- Keeps the inner rings of two ball bearings apart on a wheel axle, and passes on the clamping force of the shaft nut.
- Datum: the face of the first bearing. The second starts 24 mm further on.
- Axle: 25 mm, with a 1 mm chamfer at its leading end.
- The inner rings' flat faces reach from 26.2 mm diameter, where the chamfer of their bore ends, out to 32 mm.
- Round it stands a fixed sleeve with a 42 mm bore, 23.9 mm long. The spacer turns inside it at 90 rpm and mustn't rub.
- The axle goes in last, when both bearings are already in place and nobody can reach the spacer.
- Allow 10 kN of clamping force.
- Greased and sealed; 400 a year.

A plain tube would do the clamping, but a 30 mm tube loose in a 42 mm bore drops by 6 mm, and the axle would then hit its end. So the spacer has a rib round its middle, 41.2 mm across and 3 mm wide. It can now drop by only 0.4 mm, which the axle's 1 mm chamfer picks up. Once the axle is in, the rib runs clear of the sleeve.

The tube is 30 mm outside, within the inner rings' faces, with a 25.2 mm bore that slides over the axle. It is 24 mm long, 0.1 more than the sleeve, so the nut clamps the inner rings and doesn't load the balls.

After the 0.3 mm chamfers and the ring's own, each end face touches its ring from 26.2 to 29.4 mm diameter, over 140 mm2. At 10 kN that is 72 MPa, easy for free-cutting steel. It is turned from bar, the usual form of this steel.

The model, in build123d:

```python
"""Bearing spacer."""

from build123d import *

THROAT_D = 42
BEARING_BORE = 25
BEARING_W = 12
BEARING_SPAN = 36
SPACER_D = 30
SPACER_BORE = BEARING_BORE + 0.2
SPACER_L = BEARING_SPAN - BEARING_W
RIB_D, RIB_W = THROAT_D - 0.8, 3  # centres the inner spacer in the outer one until the axle is in
UP = (Align.CENTER, Align.CENTER, Align.MIN)


def section(points, plane=Plane.XZ):
    """A closed outline, to be revolved or extruded."""
    with BuildSketch(plane) as outline:
        with BuildLine():
            Polyline(*points, close=True)
        make_face()
    return outline.sketch


def spacer_rib():
    r, low, high = RIB_D / 2, (SPACER_L - RIB_W) / 2, (SPACER_L + RIB_W) / 2
    return [(r - 0.5, low), (r, low + 0.5), (r, high - 0.5), (r - 0.5, high)]


with BuildPart() as part:
    Cylinder(SPACER_D / 2, SPACER_L, align=UP)
    Hole(SPACER_BORE / 2)
    chamfer(part.edges().filter_by(GeomType.CIRCLE), 0.3)
    revolve(section([(SPACER_D / 2, (SPACER_L - RIB_W) / 2), *spacer_rib(), (SPACER_D / 2, (SPACER_L + RIB_W) / 2)]), Axis.Z)

result = part.part
```
